Last gear of a robot's elbow drive, fixed on the hollow elbow axle. Datum: the inner face of the outer bearing's inner ring; positions run inward.

- Axle: 65.02 mm outside, 40 mm bore, with an 18 mm wide key standing 4 mm proud.
- Inner ring's face: 65 to 73 mm diameter.
- The gear cover's flat wall stands at 3 mm, open only within an 82 mm circle. The surrounding casting is 170 mm across.
- A spacer bears on the wheel at 31 mm.
- Pinion: 17 teeth, module 1.25, shift +0.4 at 17.5 mm, tapered by 2° with its small end toward the datum. Centre distance 92.5 mm. It slides to take up play; from 3.8 to 31.5 mm it always has teeth.
- Torque: 200 Nm, 500 Nm peak, reversing.
- Oil bath; 1,500 a year.

A centre distance of 92.5 mm and a 17-tooth pinion give 131 teeth. They taper by 2° against the pinion, so the large end lies at the cover. They are cut without backlash, because the sliding pinion closes the mesh.

The peak tooth force is 500 Nm / 81.9 mm = 6.1 kN. The teeth therefore use nearly all the width that the pinion always covers: 27 mm, from 4 to 31. 16MnCr5 is hobbed, case-hardened and honed.

A 4 mm hub, 72 mm across, passes through the cover's 82 mm opening and bears on the inner ring alone. It holds the teeth 1 mm off the cover. The keyway breaks through this hub on one side, which does no harm, as the hub only sets distance.

The 64.96 mm bore shrinks on the axle and grips about 1,000 Nm at friction 0.12. The key is in reserve.

CAD program (CadQuery, mm):

```python
"""Elbow final wheel. Z runs inward along the axle; the brief's datum, the inner ring's face, lies at Z = -92."""

import math
import cadquery as cq


def polar(radius, angle):
    return (radius * math.cos(math.radians(angle)), radius * math.sin(math.radians(angle)))


PRESSURE_ANGLE = 20
SHIFT = -0.4
TAPER = -2

MODULE = 1.25
COUNT = 131
TEETH_START = -88
DATUM = -74.5

START, END = -92, -61
HUB = 72
BORE = 64.96
EDGE = 0.4

KEY_WIDTH = 18
KEY_HEIGHT = 11
KEY_SUNK = 7


def shift_at(level):
    return SHIFT + (level - DATUM) * math.tan(math.radians(TAPER)) / MODULE


def tip(level):
    return round(MODULE * (COUNT + 2 * (1 + shift_at(level))), 2)


def tip_cone(edge=0.5):
    """The steps of a blank over tapered teeth."""
    first, last = tip(TEETH_START + edge), tip(END - edge)
    return [
        (first - 2 * edge, TEETH_START),
        (first, TEETH_START + edge),
        (last, END - edge),
        (last - 2 * edge, END),
    ]


def half_tooth(shift, radius):
    """Half the angle that an involute tooth takes at that radius."""
    pressure = math.radians(PRESSURE_ANGLE)
    local = math.acos(MODULE * COUNT / 2 * math.cos(pressure) / radius)
    return math.degrees((math.pi / 2 + 2 * shift * math.tan(pressure)) / COUNT + math.tan(pressure) - pressure - math.tan(local) + local)


def tooth_gap(shift):
    """One flank of a gap that lies along X, from the root outward."""
    root, top = MODULE * (COUNT / 2 - 1.25 + shift), MODULE * (COUNT / 2 + 1.1 + shift)
    radii = [root, 0.6 * root + 0.4 * top, top]
    return [polar(r, 180 / COUNT - half_tooth(shift, r)) for r in radii]


def gap_outline(level):
    flank = tooth_gap(shift_at(level))
    other = [(u, -v) for u, v in flank]
    return (
        cq.Workplane("XY", origin=(0, 0, level))
        .moveTo(*flank[0])
        .threePointArc(flank[1], flank[2])
        .lineTo(flank[2][0] + 1, 0)
        .lineTo(*other[2])
        .threePointArc(other[1], other[0])
        .close()
        .val()
    )


def tapered_gaps():
    """The gaps of a wedged pair's gear, which have no backlash."""
    gap = cq.Solid.makeLoft([gap_outline(TEETH_START), gap_outline(END)], True)
    return cq.Compound.makeCompound(
        [gap.rotate(cq.Vector(0, 0, 0), cq.Vector(0, 0, 1), 360 * (k + 0.5) / COUNT) for k in range(COUNT)]
    )


# (d, level) along the outside, then back along the bore
profile = [
    (HUB - 2 * EDGE, START),
    (HUB, START + EDGE),
    (HUB, TEETH_START),
    *tip_cone(),
    (BORE + 2 * EDGE, END),
    (BORE, END - EDGE),
    (BORE, START + EDGE),
    (BORE + 2 * EDGE, START),
]
blank = (
    cq.Workplane("XZ")
    .polyline([(d / 2, level) for d, level in profile])
    .close()
    .revolve(360, (0, 0, 0), (0, 1, 0))
)

keyway_top = round(BORE / 2 + KEY_HEIGHT - KEY_SUNK + 0.2, 1)
keyway = cq.Workplane("XY", origin=(0, 0, START)).box(
    keyway_top, KEY_WIDTH, END - START, centered=(False, True, False)
)

result = blank.cut(cq.Workplane(obj=tapered_gaps())).cut(keyway)
```
